In a robot's track tensioner, this part carries a spring's push round the idler wheel to both ends of the idler's axle, and moves 2.5 mm each way with it in wet grit. Taking the wheel's centre as datum, the wheel has radius 50.5 and a hub ending at ±12 along the axle; the frame's plates are at ±19.5, and the axle's end pieces stand 0.3 mm proud of each. The axle is 10 mm thick on the inner side and 6 mm on the outer, where its nut clamps this part against a sleeve cut to suit. The spring, 15 mm across, ends 58 mm from the axle and pushes with 128 to 189 N; an M5 screw runs down its middle, with a 3.5 mm head on the wheel's side. Each robot has two, so 200 a year.

A U of 2 mm sheet reaches both sides of the wheel in one piece. It is laser cut from 5052-H32, bent twice and anodised.

It is 38.4 mm wide, which fills the room between the axle's end pieces and keeps it off both plates. The web's near face is 56 mm from the axle. Less the 3.5 mm screw head, that leaves 2 mm to the wheel.

The web is the weak place. With 189 N spread round the spring, its middle bends by 94.5 N x 14 mm. Across the 5.5 mm screw hole 20.5 mm of width is left, so the stress is 1,320 / (20.5 x 2² / 6) = 97 MPa, half of yield. That is why the web is 26 mm high, while the arms taper to 15 mm at their eyes.

The inner eye is 10.2 mm and rides on the thick part of the axle. The outer one is 6.2 mm, so the nut can clamp it.

CAD program (build123d, mm):

```python
"""Tension yoke. z = 0 is the web's face under the spring; the wheel's centre is at z = 58, and +x points to the axle's outer side."""

from build123d import *

ROAD, END = 686, 608  # the sealed (2RS) bearings of the road wheels, and of the end wheels, which meet a wall first
CLEAR = {2.5: 2.9, 3: 3.4, 4: 4.5, 5: 5.5, 6: 6.2}
PLATE_T = 2
PLATE_GAP = 39
SHOULDER_D = {ROAD: 8, END: 10}
IDLER_FLOAT = 0.3
YOKE_H, YOKE_L, YOKE_R, YOKE_FLARE, YOKE_PLAY = 26, 58, 7.5, 14, 0.2
YOKE_W = PLATE_GAP - 2 * IDLER_FLOAT


def yoke_arm(length, hole):
    """The flat of an arm, from its eye toward the web."""
    half = [(0, YOKE_R), (length - YOKE_FLARE, YOKE_R), (length, YOKE_H / 2)]
    with BuildSketch() as arm:
        Circle(YOKE_R)
        Polygon(*[(x, -y) for x, y in half], *half[::-1], align=None)
        Circle(hole / 2, mode=Mode.SUBTRACT)
    return arm.sketch


YOKE_EYES = {-1: SHOULDER_D[END] + YOKE_PLAY, 1: CLEAR[6]}  # the inner arm rides on the axle's shoulder; the axle's nut clamps the outer one

bend = 2 * PLATE_T
with BuildPart() as yoke:
    with BuildSketch(Plane.XZ):
        with Locations((0, YOKE_L / 2)):
            RectangleRounded(YOKE_W, YOKE_L, bend)
            RectangleRounded(YOKE_W - 2 * PLATE_T, YOKE_L - 2 * PLATE_T, PLATE_T, mode=Mode.SUBTRACT)
        Rectangle(2 * YOKE_W, 2 * bend, mode=Mode.INTERSECT)
    extrude(amount=YOKE_H / 2, both=True)
    for way, hole in YOKE_EYES.items():
        extrude(Plane((way * (YOKE_W - PLATE_T) / 2, 0, YOKE_L), (0, 0, -1), (1, 0, 0)) * yoke_arm(YOKE_L - bend, hole), amount=PLATE_T / 2, both=True)
    Hole(CLEAR[5] / 2)

result = yoke.part
```
